The rear wall of a balance has a window for a USB-C plug, cut wide so that the plug's grip can enter. Round the socket it leaves a gap through which dust and drips reach the electronics. Close that gap.

Measure from the middle of the socket, on the circuit board's upper face. The socket's shell is about 8.9 mm wide and 3.2 mm high and is soldered to the board. At the wall's inner face the window is 13.7 mm wide and 7.7 mm high, its middle 1.7 mm above the board. The board is 1.6 mm thick, and its edge stops about 0.8 mm short of the wall. The part is fitted from above once the board is screwed down, by hand and without tools. Plugs come and go, but nothing presses on it otherwise. We need 4,000 a year.

A soft part can fill an uneven gap between socket, board and cast wall, so I take closed-cell foam with an adhesive face, die-cut from strip 2 mm thick. At this size a moulded rubber part would cost a tool and seal no better.

The socket is already soldered down, so a closed ring could not be put on from above. The shape is an arch: 18 mm wide and 8 mm high, with a slot 9 mm wide and 3.3 mm high that is open at the bottom. It slides down over the shell and stands on the board.

It overlaps the window by about 2.1 mm on each side and 2.4 mm above, enough to stick to the wall even if it is placed a little askew. Below the socket the board's own edge covers most of the opening; a narrow gap remains there. The window reaches 2.15 mm below the board's upper face, so 0.55 mm stays open under the board, besides the 0.8 mm between its edge and the wall, and the arch alone doesn't keep dust out. A second piece of foam, the sill, has to close this: 18 mm wide, 5 mm high and 1.5 mm thick, its top level with the board's upper face. It reaches 2.85 mm below the window, mostly where the wall begins to lean in toward the floor; foam this thin follows the bend. Beside the window the board's edge squeezes it to about half its thickness. Across the window no wall backs it, so there the edge pushes it about 0.7 mm outward and stays in touch with it.

The sill can't be fitted from above once the board is screwed down, because board and socket then bar the way. So it belongs to the wall, and I ask the wall's designer to add it at this size, stuck on by hand before the board goes in. That adds a step to the assembly. This part is the arch alone, which goes on afterwards.

CAD program (FreeCAD, mm):

```python
"""Port seal. Closes the window round the USB-C socket, which is cut wide for the plug's grip.

An arch over the socket. The gap below it is left to a foam sill, 18 x 5 x 1.5, which belongs to the wall.
Drawn lying flat: Y points up from the board's upper face, and Z = 0 is the face that sticks to the wall.
"""

import FreeCAD as App
import Part
from FreeCAD import Vector

gasket_t = 2


def mirrored(right):
    """The corners of an outline whose right half is given."""
    return right + [(-u, v) for u, v in reversed(right)]


seal_corners = mirrored([(4.5, 3.3), (4.5, 0), (9, 0), (9, 8)])

outline = Part.makePolygon([Vector(u, v, 0) for u, v in seal_corners + seal_corners[:1]])
seal = Part.Face(outline).extrude(Vector(0, 0, gasket_t))

result = seal
Part.show(result)
```
